Inside a toy drone, this part guides and latches a slide-in battery and carries the circuit board above it. Datum: floor, mid-craft; y to the nose.

- Battery: 28.2 wide, z 27.1 to 36.5, nose at y 17; leaves towards −y. On top a ridge, 10 wide and 1 high, has a 45° rear face starting at y −38.3. Behind y −41.1 the battery becomes the craft's tail cap, 38.8 wide and up to z 48.
- It must stay in when flying, yet come out with under 20 N.
- 1.4 screws at (±16.3, −38.3) and (±12.2, 33.4) clamp it between z 27 and 28.05; 1.4 pegs at (16.6, −35.2) and (−12.2, 30.2).
- Board: 24 wide, y −34 to 21, underside z 41.1; screws (8.8, −24), (−8.8, 2); 1.5 peg holes (−8.8, −24), (8.8, 2). Plugs push its nose down with 15 N.
- Two spring leaves, 3.6 wide, screwed on at (±7, 25.8), z 37.75, reach back and down onto the battery's contacts at z 35.6.
- As light as possible; 200,000 a year.

A closed box would weigh more and do no more, so this is an open frame: two rails, two hoops over the battery and a stringer along each side. It is one ABS moulding with 1.05 mm walls. The core rises between the rails and under the hoops, so no slides are needed.

The battery has 0.2 mm on each side, and each length of rail starts with a ramp. The front hoop closes to an arch that stops the nose, notched where the leaves pass.

The latch is a bar on two straps, 5.5 mm wide, reaching 10.7 mm back from the rear hoop. It drops behind the ridge with a matching 45° face, so a pull lifts it 0.8 mm. The straps strain by 1.5 × 1.05 × 0.8 / 10.7² = 1.1%, which ABS takes repeatedly. The pull depends on friction and must be tested.

Posts and pegs carry the board, and three rests on the front hoop bear its nose against the plugs' push.

The part in FreeCAD (millimetres):

```python
"""Battery bay."""

import math
import FreeCAD as App
import Part
from FreeCAD import Vector

THIN = 0.9
STOUT = 1.05
DRAFT = 1
PLAY = 0.1
LEAD_IN = 0.3  # on pegs
PILOT_D = 1.1
CLEAR_D = 1.6
BOSS_D = 3.2
SEAM = 27
CAP_Y = -41
BODY_SCREWS = [(x * side, y) for x, y in ((16.3, -38.3), (12.2, 33.4)) for side in (1, -1)]
EAR_T = STOUT
BAY_PEGS = [(16.6, -35.2), (-12.2, 30.2)]  # beside two of the screw posts
PEG_D = 1.5
CELL_T = 6.5
TAPE_T = 0.5
SWELL = 0.6
SLIDE_PLAY = 0.2
CASE_HALF = 14.1
CASE_NOSE = 17
CASE_Z = SEAM + PLAY
TRAY_FLOOR = CASE_Z + THIN
CASE_ROOF = TRAY_FLOOR + TAPE_T + CELL_T + SWELL
CASE_TOP = CASE_ROOF + THIN
BAY_HALF, BAY_ROOF, BAY_TAIL, BAY_STOP = CASE_HALF + SLIDE_PLAY, CASE_TOP + SLIDE_PLAY, -35.4, CASE_NOSE + PLAY / 2
BAY_TOP, RAIL_Z, RAIL_X, KERB_H, STRINGER = BAY_ROOF + STOUT, CASE_Z - STOUT, 11.5, 2.8, (7, 11)
HOOPS = [(-27.5, -24.5), (13.5, BAY_STOP + STOUT)]
REST_L = 3
LATCH_ROOT = HOOPS[0][0]
LATCH_Y = -38.3
LATCH_STRAP = 5.5
LATCH_OUT = 45
CONTACT_X = 7
CONTACT_W = 3.6
CONTACT_SCREW_Y = 25.8
BOARD_Z = 41.1
BOARD_T = 0.8
BOARD_SCREWS, BOARD_PEGS = [(8.8, -24), (-8.8, 2)], [(-8.8, -24), (8.8, 2)]


def tan(degrees):
    return math.tan(math.radians(degrees))


def discs(z, d, places, height, taper=0):
    """Round posts that start at height z and narrow by the taper; a negative height goes down."""
    length, way = abs(height), Vector(0, 0, math.copysign(1, height))
    if taper == 0:
        return [Part.makeCylinder(d / 2, length, Vector(x, y, z), way) for x, y in places]
    return [Part.makeCone(d / 2, d / 2 - length * tan(taper), length, Vector(x, y, z), way) for x, y in places]


def panels(z, height, *boxes, taper=0):
    """Blocks that start at height z and narrow by the taper, each given as x0, x1, y0, y1; a negative height goes down."""
    bottom, top = min(z, z + height), max(z, z + height)
    inset = abs(height) * tan(taper)
    low, high = (0, inset) if height > 0 else (inset, 0)
    solids = []
    for xa, xb, ya, yb in boxes:
        xa, xb = min(xa, xb), max(xa, xb)
        if taper == 0:
            solids.append(Part.makeBox(xb - xa, yb - ya, top - bottom, Vector(xa, ya, bottom)))
        else:
            # a wedge narrows along y, so it is drawn lying down and then stood up
            wedge = Part.makeWedge(
                xa + low, bottom, -yb + low, -yb + high, xa + high,
                xb - low, top, -ya - low, -ya - high, xb - high)
            solids.append(wedge.rotated(Vector(0, 0, 0), Vector(1, 0, 0), 90))
    return solids


def outline(*corners):
    points = [Vector(*corner) for corner in corners]
    return Part.Face(Part.makePolygon(points + points[:1]))


def pegs(z, d, places, length):
    """Locating pegs that stand on, or with a negative length hang from, height z."""
    solids = []
    for peg in discs(z, d, places, length):
        tip = [e for e in peg.Edges if abs(e.CenterOfMass.z - (z + length)) < 1e-4]
        solids.append(peg.makeChamfer(LEAD_IN, tip))
    return solids


def bay_tunnel():
    """The battery's way under the two hoops."""
    (y0, y1), (y2, _) = HOOPS
    return panels(BAY_ROOF, RAIL_Z - BAY_ROOF, (-BAY_HALF, BAY_HALF, y0 - 0.1, y1 + 0.1), (-BAY_HALF, BAY_HALF, y2 - 0.1, BAY_STOP - 0.05), taper=-DRAFT / 2)


def bay_side():
    """The bay's right side: a rail with its kerb under the battery, a stringer over it, the latch's strap, two ears and a contact's bracket."""
    (x0, x1), (rear, front), outer = STRINGER, HOOPS, BAY_HALF + STOUT
    (rear_x, rear_y), (front_x, front_y) = BODY_SCREWS[::2]
    left, right = CONTACT_X - CONTACT_W / 2 - 0.2, CONTACT_X + CONTACT_W / 2 + 0.2
    kerb = [(BAY_HALF + 0.5, BAY_TAIL), (outer, BAY_TAIL), (outer, front[0] + 1), (BAY_HALF, front[0] + 1), (BAY_HALF, BAY_TAIL + 0.9)]
    side = outline(*[(x, y, RAIL_Z) for x, y in kerb]).extrude(Vector(0, 0, KERB_H))
    for start, end in ((BAY_TAIL, rear[0] - 0.4), (rear[1] + 0.4, front[0] - 0.4)):  # each length of rail begins with a ramp
        rail = [(start, RAIL_Z), (end, RAIL_Z), (end, CASE_Z), (start + 0.8, CASE_Z), (start, CASE_Z - 0.4)]
        side = side.fuse(outline(*[(RAIL_X, y, z) for y, z in rail]).extrude(Vector(outer - RAIL_X, 0, 0)))
    side = side.cut(panels(RAIL_Z, STOUT, (0, RAIL_X, BAY_TAIL - 1, BAY_STOP), taper=-2 * DRAFT))
    side = side.fuse(panels(BAY_ROOF, STOUT, (x0, x1, LATCH_ROOT, BOARD_PEGS[1][1] + 2), (right, x1, LATCH_ROOT, front[1]), (x1 - LATCH_STRAP, x1, LATCH_Y, LATCH_ROOT + 1)))
    side = side.fuse(panels(BAY_TOP, 1.8, (x1 - STOUT - 0.05, x1, LATCH_ROOT, front[1]), taper=DRAFT))  # the stringer's rib
    ears = discs(SEAM, 2 * 1.9, BODY_SCREWS[::2], EAR_T)
    ears += panels(SEAM, EAR_T, (BAY_HALF + 0.3, rear_x + 1.6, rear_y, BAY_TAIL + 1.7))
    arm = [(outer, BAY_STOP + 0.1), (outer, front[1] + 2), (front_x + 1.7, front_y), (front_x - 1.6, front_y), (front_x - 1.6, front_y - 5), (front_x, BAY_STOP + 0.1)]
    ears.append(outline(*[(x, y, SEAM) for x, y in arm]).extrude(Vector(0, 0, EAR_T)))
    side = side.fuse(ears)
    side = side.cut(discs(SEAM, CLEAR_D, BODY_SCREWS[::2], EAR_T))
    side = side.fuse(panels(BAY_TOP, -2.6, (left - STOUT, left, BAY_STOP + 0.3, CONTACT_SCREW_Y + 1), (right, right + STOUT, BAY_STOP + 0.3, CONTACT_SCREW_Y + 1)))
    side = side.fuse(panels(BAY_ROOF, STOUT, (left - STOUT, right + STOUT, CONTACT_SCREW_Y - LEAF_FLANGE, CONTACT_SCREW_Y + 2.6)))
    side = side.fuse(discs(BAY_ROOF, BOSS_D, [(CONTACT_X, CONTACT_SCREW_Y)], -3.7, taper=DRAFT))
    side = side.cut(discs(BAY_TOP, PILOT_D, [(CONTACT_X, CONTACT_SCREW_Y)], -5))
    return side.removeSplitter()


LEAF_FLANGE = 2.4

outer, (x0, x1), (rear, front) = BAY_HALF + STOUT + PLAY, STRINGER, HOOPS
notch = CONTACT_W / 2 + 0.2
rear_hoop, front_hoop = panels(RAIL_Z, BAY_TOP - RAIL_Z, *[(-outer, outer, y0, y1 + 0.1) for y0, y1 in HOOPS], taper=DRAFT / 2)
hoops = rear_hoop.fuse(front_hoop)
hoops = hoops.cut(bay_tunnel())
hoops = hoops.cut(panels(BAY_ROOF, STOUT, (-x1, x1, front[0] - 1, BAY_STOP - 0.05)))
hoops = hoops.cut(panels(RAIL_Z, 6.5, (-x1, x1, front[0], front[1] + 1), taper=3))  # the wall that stops the battery is an arch
hoops = hoops.cut(panels(BAY_TOP, RAIL_Z - BAY_TOP, (-x1, x1, front[1], front[1] + 1), taper=-DRAFT / 2))
hoops = hoops.cut(panels(CASE_ROOF - 0.4, 3, *[(x - notch, x + notch, front[0], front[1] + 1) for x in (CONTACT_X, -CONTACT_X)]))  # the leaves pass over it
hoops = hoops.removeSplitter()

side = bay_side()
bay = hoops.fuse(side).fuse(side.mirror(Vector(0, 0, 0), Vector(1, 0, 0))).removeSplitter()
heel = LATCH_Y + SLIDE_PLAY / tan(LATCH_OUT) - PLAY
bar = [(heel, BAY_ROOF), (heel + STOUT / tan(LATCH_OUT), BAY_TOP), (heel - 0.4, BAY_TOP), (CAP_Y + 0.9, BAY_TOP + 0.9), (CAP_Y + 0.4, BAY_ROOF + 1.1), (heel - 0.6, BAY_ROOF)]
bay = bay.fuse(outline(*[(-x1, y, z) for y, z in bar]).extrude(Vector(2 * x1, 0, 0)))  # the latch's bar drops behind the battery's ridge; its lip flares the mouth
bay = bay.cut(discs(SEAM, PEG_D, BAY_PEGS, EAR_T))
bay = bay.fuse(discs(BAY_TOP, BOSS_D, BOARD_SCREWS, BOARD_Z - BAY_TOP, taper=DRAFT))
bay = bay.fuse(discs(BAY_TOP, 2.4, BOARD_PEGS, BOARD_Z - BAY_TOP, taper=DRAFT))
rests = [(side * (x1 - STOUT - 0.05), side * x1, front[0], front[0] + REST_L) for side in (1, -1)] + [(-REST_L / 2, REST_L / 2, BAY_STOP, front[1])]
bay = bay.fuse(panels(BAY_TOP, BOARD_Z - BAY_TOP, *rests, taper=DRAFT))  # these bear the board's nose while its plugs are pushed in
bay = bay.fuse(pegs(BOARD_Z, PEG_D - PLAY, BOARD_PEGS, BOARD_T + 0.7))
bay = bay.cut(discs(BOARD_Z, PILOT_D, BOARD_SCREWS, -9))

result = bay.removeSplitter()
Part.show(result)
```
